The rear wall of a sweeper's filter box, 524 mm wide and 351 mm high, is welded to thin sheet sides and stands on a steel deck. Through it a user takes out a filter of 420 × 280 × 68 mm, whose underside lies 137 mm above the deck, and a shaker frame 460 mm wide. A flat cover of 524 × 242 mm, centred 228 mm above the deck, closes the opening: it is 3 mm thick, ends flush with the machine's back, presses a foam gasket to 7 mm, and is held by four hand knobs M6 at ±248 and ±72 mm from its centre, which screw into weld nuts on the wall's inside, with an 8 mm safety switch between two of them. Low down, a drawer latch turns within 31 mm of a point 38 mm above the deck and reaches 22 mm in from the machine's back; yearly need, 300.

An air-tight cover needs a flat, stiff face, so I make this wall of 3 mm steel although the sides are thinner. It is laser-cut, bent and welded in, then coated with the chassis.

The opening is 466 × 190 mm. That gives the shaker frame 3 mm each side and puts the lower edge 4 mm below the filter, which slides straight out. Round the opening 26 to 29 mm of face remains for the gasket. The knobs' holes lie in that band, close to the foam they squeeze, and so does the 8.5 mm hole for the switch.

The sealing face stands 10 mm inside the machine's back, room for gasket and cover. Below it the latch would strike a straight wall, so two bends step the foot 31 mm inward.

The part in build123d (millimetres):

```python
"""Filter box rim. x: the machine's left, y: its rear, z: up from the floor; the deck's top lies at z = 403.04, the machine's back at y = 324."""

from build123d import *

TAIL_BACK = 324
T1, T2, T3, T4 = 1.52, 3.04, 4.76, 7.94  # sheet and plate
BEND_R = {T1: 2, T2: 3.5, T3: 5.5, T4: 10}
DECK = 400
DECK_TOP = DECK + T2
FOAM_SET = 7
HOPPER_BACK = TAIL_BACK - T2
BOX_HALF = 262
BOX_BACK = HOPPER_BACK - FOAM_SET - T2
BOX_TOP = 754
BOX_REAR = [(BOX_BACK, BOX_TOP), (BOX_BACK, 490), (280, 460), (280, DECK_TOP)]  # it steps in for the drawer's latch
HATCH_OPENING = (466, 190)
HATCH_Z = 631
COVER_KNOBS = [(x, y) for x in (-248, 248) for y in (-72, 72)]
HATCH_SWITCH_X = -248
X = Vector(1, 0, 0)
Z = Vector(0, 0, 1)
CUT = Mode.SUBTRACT


def figure(points, r=0):
    """A flat polygon with rounded corners; a point's third number is its own radius."""
    face = Face(Wire.make_polygon([(p[0], p[1], 0) for p in points]))
    for p in points:
        if radius := p[2] if len(p) > 2 else r:
            face = face.fillet_2d(radius, [face.vertices().sort_by_distance((p[0], p[1], 0))[0]])
    return face if face.normal_at().Z > 0 else -face


def across(face, x0=-600, x1=600):
    """A side view (y, z) drawn out along x."""
    return Solid.extrude(Plane.YZ.offset(x0) * face, X * (x1 - x0))


def beside(points, left):
    """A polyline moved sideways, with mitred corners."""
    ways = [(Vector(*b) - Vector(*a)).normalized() for a, b in zip(points, points[1:])]
    return [tuple(Vector(*p) + Z.cross(a + b) * (left / (1 + a.dot(b))))[:2] for p, a, b in zip(points, ways[:1] + ways, ways + ways[-1:])]


def strip(points, t):
    """The section of a bent sheet: one face runs through the points, the other lies to their left."""
    other, r = beside(points, t), BEND_R[t]
    turns = [0, *((b[0] - a[0]) * (c[1] - b[1]) - (b[1] - a[1]) * (c[0] - b[0]) for a, b, c in zip(points, points[1:], points[2:])), 0]
    return figure([(*p, turn and r + t * (turn > 0)) for p, turn in zip(points, turns)] + [(*p, turn and r + t * (turn < 0)) for p, turn in zip(other, turns)][::-1])


with BuildPart() as wall:
    add(across(strip(BOX_REAR, T2), -BOX_HALF, BOX_HALF))
    with BuildSketch(Plane.XZ.offset(-BOX_BACK)), Locations((0, HATCH_Z)):
        RectangleRounded(*HATCH_OPENING, 6)
        with Locations(*COVER_KNOBS):
            Circle(6.6 / 2)
        with Locations((HATCH_SWITCH_X, 0)):
            Circle(8.5 / 2)
    extrude(amount=-T2, mode=CUT)

result = wall.part
```
